- Job: hangs a motorised microscope stage on the stand, centred on the light path.
- Datum: the light's axis, and the underside of the stage's base (z = 0, up positive).
- Base above: bore 86 with a 0.5 lead-in, at least 6.7 deep. Four M3 screws come down through it on a circle of 97, at 0, 90, 180 and 270°, and reach z = -4.5.
- Stand below: takes a ring dovetail, 88 over its widest part, 5 high, flanks at 20° to the axis, wide end down.
- The condenser needs a clear bore of 74.
- Room: 120 across under the base.
- Load: the stage's 23 N, and a hand's 20 N up to 214 from the axis.
- Indoors; immersion oil and alcohol may reach it.
- 400 a year.

Everything here is round about one axis, so I turn it in one piece from 6061, and dovetail and spigot come out concentric. The spigot is 85.95 across in the 86 bore and 4 high, so it centres the stage and stays inside the thinnest part of the base.

The flange is 105 across and 4.5 thick. That gives each M3 screw 4.5 of thread, right through, and leaves 2.5 of metal outside the holes. The hand's load tips the stage with 20 x 214 = 4.3 N m. If one screw held it alone, 101 from the opposite rim, it would carry 42 N, which is little for an M3.

The dovetail narrows from 88 to 85.1 under the flange. With the bore at 74, its thinnest wall is 5.5. A chamfer of 0.5 at the bottom edge helps it into the stand. The ring is black anodised, which also keeps stray light down.

CAD program (build123d, mm):

```python
"""Mounting ring. z = 0 bears on the base."""

import math
from build123d import *

RING_PCD = 97
RING_FLANGE, RING_SPIGOT, RING_BORE = (105, 4.5), (85.95, 4), 74
DOVETAIL_D, DOVETAIL_H, DOVETAIL_ANGLE = 88, 5, 20  # the stand's ring dovetail


def outline(*corners):
    """A sketch through the corners (x, y) or (x, y, radius)."""
    if sum(a[0] * b[1] - a[1] * b[0] for a, b in zip(corners, corners[1:] + corners[:1])) < 0:
        corners = corners[::-1]
    with BuildSketch() as sketch:
        Polygon(*[c[:2] for c in corners], align=None)
        for corner in corners:
            if len(corner) > 2 and corner[2]:
                fillet(sketch.vertices().sort_by_distance((*corner[:2], 0))[0], corner[2])
    return sketch.sketch


def turned(*corners):
    """A body of revolution about z through the corners (r, z)."""
    revolve(Plane.XZ * outline(*corners), Axis.Z)


flange, spigot, tip = RING_FLANGE[0] / 2, RING_SPIGOT[0] / 2, DOVETAIL_D / 2
bottom = -RING_FLANGE[1] - DOVETAIL_H
with BuildPart() as ring:
    turned((RING_BORE / 2, bottom), (tip - 0.5, bottom), (tip, bottom + 0.5), (tip, bottom + 1),
           (tip - (DOVETAIL_H - 1) * math.tan(math.radians(DOVETAIL_ANGLE)), -RING_FLANGE[1]), (flange, -RING_FLANGE[1]), (flange, 0),
           (spigot, 0), (spigot, RING_SPIGOT[1] - 0.5), (spigot - 0.5, RING_SPIGOT[1]), (RING_BORE / 2, RING_SPIGOT[1]))
    with PolarLocations(RING_PCD / 2, 4):
        Hole(1.5)

result = ring.part
```
